Each of the two epoxy bushings on an outdoor voltage transformer needs a terminal at its tip, where the lead from the coil inside meets the cable outside. The epoxy is cast round the terminal.

Distances are along the bushing's axis, from the end face of its Ø58 head:

- Inner lead: copper wire Ø4 on the axis, ending 15 mm below the face, to be soldered.
- Outer cable: Ø7, with a ring lug for M8. It leaves sideways through a rubber hood whose opening is centred 23 mm above the face.
- The hood leaves 54 mm of height above the face.
- Tightening the nut must not pull on the resin.
- Current 25 mA; the terminal is at line voltage, 24 kV between phases.
- Damp can reach the part under the hood.
- Quantity: 1,200 a year.

The cable sets the height. A lug that rests 19 mm above the resin brings the Ø7 cable level with the hood's opening, so the Ø18 body ends there in a flat shoulder. The nut clamps the lug against this shoulder, and so does not pull on the resin. But it does twist: if the body were round all the way, only the resin's grip would keep it from turning with the nut and wringing the soldered lead. So it has two milled flats, 16 mm across and 8 mm high, just below the shoulder, where a spanner holds it while the nut is tightened.

Above it stands an M8 stud, 16 mm long, with a 2 mm undercut at its root in which the thread runs out.

The body goes 30 mm deep into the epoxy. A waist of Ø14, 6 mm long, keys it against being pulled out. The buried end is rounded to 3 mm, because a sharp edge at this voltage would strain the resin. The waist's two outer edges lie in the same resin, so they are rounded too, to 1 mm. In that end a 4.1 mm socket, 16 mm deep, takes the lead and its solder.

I turn it from brass bar: it cuts cleanly, takes solder and does not rust under the hood. At 25 mA, conductivity decides nothing.

The model, in build123d:

```python
"""VT stem. A bushing's terminal, with a stud M8.

z runs up the bushing's axis from its root; the end face of the bushing's head is z = 335.
"""

from math import dist
from build123d import *

COARSE, FINE = {3: 0.5, 4: 0.7, 5: 0.8, 6: 1, 8: 1.25, 10: 1.5, 12: 1.75}, 1.5  # pitches
SOLDER_PLAY = 0.1
VT_LEAD_IN = 15
VT_STEM_D = 18
VT_STEM_FLATS = (16, 8)  # across, and height below the shoulder
VT_STEM_START = 305
VT_STUD_L = 16
VT_LEAD_D = 4
BOOT_Z = 292
BOOT_SPOUT_Z = 66
VT_COLLAR = BOOT_Z + BOOT_SPOUT_Z - 4  # the outer cable's lug lies on it
CUT = Mode.SUBTRACT


def outline(points, plane=Plane.XY):
    """A polygon; a third number rounds that corner."""
    with BuildSketch(plane) as sketch:
        Polygon(*[p[:2] for p in points], align=None)
        for radius in sorted({p[2] for p in points if any(p[2:])}):
            corners = [p[:2] for p in points if p[2:] == (radius,)]
            fillet([v for v in sketch.vertices() if any(dist(c, (v.X, v.Y)) < 1e-5 for c in corners)], radius)
    return sketch.sketch


def turned(profile, plane=Plane.XZ, mode=Mode.ADD):
    """Revolves (radius, height) points about the plane's upright axis."""
    revolve(outline(profile, plane), Axis(plane.origin, plane.y_dir), mode=mode)


def neck(diameter, start, end, radius=0):
    """Turns a shaft down between two heights."""
    turned([(diameter / 2, start, radius), (40, start), (40, end), (diameter / 2, end, radius)], mode=CUT)


def flats(across, start, end):
    """Mills two flats on a shaft between two heights."""
    with BuildSketch(Plane.XY.offset(start)) as sketch:
        with Locations(*[(0, side * (across / 2 + 5)) for side in (-1, 1)]):
            Rectangle(40, 10)
    extrude(sketch.sketch, end - start, mode=CUT)


def thread_end(size, tip):
    """Profile points of a stud's chamfered tip."""
    pitch = COARSE.get(size, FINE)
    return [(size / 2, tip - pitch), (size / 2 - pitch, tip), (0, tip)]


def vt_stem_profile():
    """Its body is cast in, and keyed by a waist; the edges in the resin are rounded, to ease the field."""
    radius, waist = VT_STEM_D / 2, VT_STEM_START + 12
    return [(0, VT_STEM_START), (radius, VT_STEM_START, 3), (radius, waist, 1), (radius - 2, waist), (radius - 2, waist + 6), (radius, waist + 6, 1), (radius, VT_COLLAR), (0, VT_COLLAR)]


socket, floor = (VT_LEAD_D + SOLDER_PLAY) / 2, VT_STEM_START + VT_LEAD_IN + 1
with BuildPart() as piece:
    turned([(0, floor), (socket, floor), (socket, VT_STEM_START), *vt_stem_profile()[1:-1], (4, VT_COLLAR), *thread_end(8, VT_COLLAR + VT_STUD_L)])
    neck(6.2, VT_COLLAR, VT_COLLAR + 2)
    flats(VT_STEM_FLATS[0], VT_COLLAR - VT_STEM_FLATS[1], VT_COLLAR)  # a spanner holds the stem here while the nut is tightened

result = piece.part
```
